- Covers a camping pot, keeps ash out, lets steam escape and strains cooking water when the pot is tipped.
- Datum: the top of the pot's rim, on its axis.
- Pot mouth: bore 88.8 mm. The rim is a round bead, 96.4 mm across outside, its inner edge rounded to 1.9 mm.
- Hot water can stand 10 mm below the datum.
- A folding pull is fixed at the centre on feet covering 26.5 × 22 mm. Folded to either side it reaches 31.5 mm from the axis and stands up to 6.2 mm above the surface it is fixed to. It must not stand above the lid's edge.
- No opening wider than 3.5 mm; pressure must never build up.
- Must lift off freely when hot, and turn to any pouring direction.
- Flame, steam and food contact; 50,000 a year.

The pull needs 6.2 mm of depth and the water allows less than 10, so I make a dish 8 mm deep. That hides the pull by 1.8 mm and stays 2 mm above the hot water.

The dish is 88.3 mm outside, giving 0.5 mm of play in the bore: it centres itself and turns freely. A flat flange, 97 mm across, rests on the bead by weight alone, so excess steam simply lifts it. Its weight does not keep it on when the pot is tipped: with the pot on its side and half full, the water pushes it out with 2/3 × 9.81 × 10⁻⁶ N/mm³ × (44.4 mm)³ = 0.6 N, and its weight no longer presses it on. Unheld, it comes off and lets out scalding water and food. A catch would keep it from lifting off freely, so it is held by hand, and I put this warning into the pot's instructions: "While straining, press the middle of the lid down with a spoon or a gloved hand. Unheld, the lid comes off and lets out scalding water and food." The bend under the flange has a 1.5 mm radius, tighter than the bead's 1.9 mm, so the flange seats on the bead's top.

Seven 3 mm holes sit in an arc at 39.4 mm radius. That is outside the folded pull, close to the pouring edge, and 1 mm clear of the corner bend. Together they open 49 mm².

It is 0.76 mm 304 stainless, drawn once and trimmed. The holes are pierced after drawing, which would otherwise distort them.

The model, in FreeCAD:

```python
"""Lid. The origin is under the middle of its floor, 8 mm below the top of the pot's rim; z points up."""

from math import cos, radians, sin

import FreeCAD as App
import Part
from FreeCAD import Vector

PLATE = 0.76  # 22 gauge
BORE_R = 44.4
RIM_R, LID_DEPTH, LID_BEND = 48.5, 8, 1.5
LID_PLAY = 0.5  # on the diameter
LID_R = BORE_R - LID_PLAY / 2
HOLES, HOLE_D, HOLE_CIRCLE_R, HOLE_PITCH = 7, 3, 39.4, 8  # pitch in degrees


def around(radius, angle):
    return Vector(radius * sin(radians(angle)), -radius * cos(radians(angle)), 0)


def line(start, end):
    return Part.LineSegment(start, end).toShape()


def bend(centre, radius, start, end):
    """Arc in the XZ plane, between two angles in degrees from +x towards +z."""
    points = [
        centre + Vector(radius * cos(radians(a)), 0, radius * sin(radians(a)))
        for a in (start, (start + end) / 2, end)
    ]
    return Part.Arc(*points).toShape()


def lid_shell(radius=RIM_R):
    outer_bend = LID_BEND + PLATE
    floor_bend = Vector(LID_R - outer_bend, 0, outer_bend)
    rim_bend = Vector(LID_R + LID_BEND, 0, LID_DEPTH - LID_BEND)
    profile = Part.Wire([
        line(Vector(0, 0, 0), Vector(LID_R - outer_bend, 0, 0)),
        bend(floor_bend, outer_bend, -90, 0),
        line(Vector(LID_R, 0, outer_bend), Vector(LID_R, 0, LID_DEPTH - LID_BEND)),
        bend(rim_bend, LID_BEND, 180, 90),
        line(Vector(LID_R + LID_BEND, 0, LID_DEPTH), Vector(radius, 0, LID_DEPTH)),
        line(Vector(radius, 0, LID_DEPTH), Vector(radius, 0, LID_DEPTH + PLATE)),
        line(Vector(radius, 0, LID_DEPTH + PLATE), Vector(LID_R + LID_BEND, 0, LID_DEPTH + PLATE)),
        bend(rim_bend, outer_bend, 90, 180),
        line(Vector(LID_R - PLATE, 0, LID_DEPTH - LID_BEND), Vector(LID_R - PLATE, 0, outer_bend)),
        bend(floor_bend, LID_BEND, 0, -90),
        line(Vector(LID_R - outer_bend, 0, PLATE), Vector(0, 0, PLATE)),
        line(Vector(0, 0, PLATE), Vector(0, 0, 0)),
    ])
    return Part.Face(profile).revolve(Vector(0, 0, 0), Vector(0, 0, 1), 360)


def strainer_holes():
    return [around(HOLE_CIRCLE_R, 180 + HOLE_PITCH * (k - (HOLES - 1) / 2)) for k in range(HOLES)]


holes = [Part.makeCylinder(HOLE_D / 2, LID_DEPTH, p) for p in strainer_holes()]

result = lid_shell().cut(holes)
Part.show(result)
```
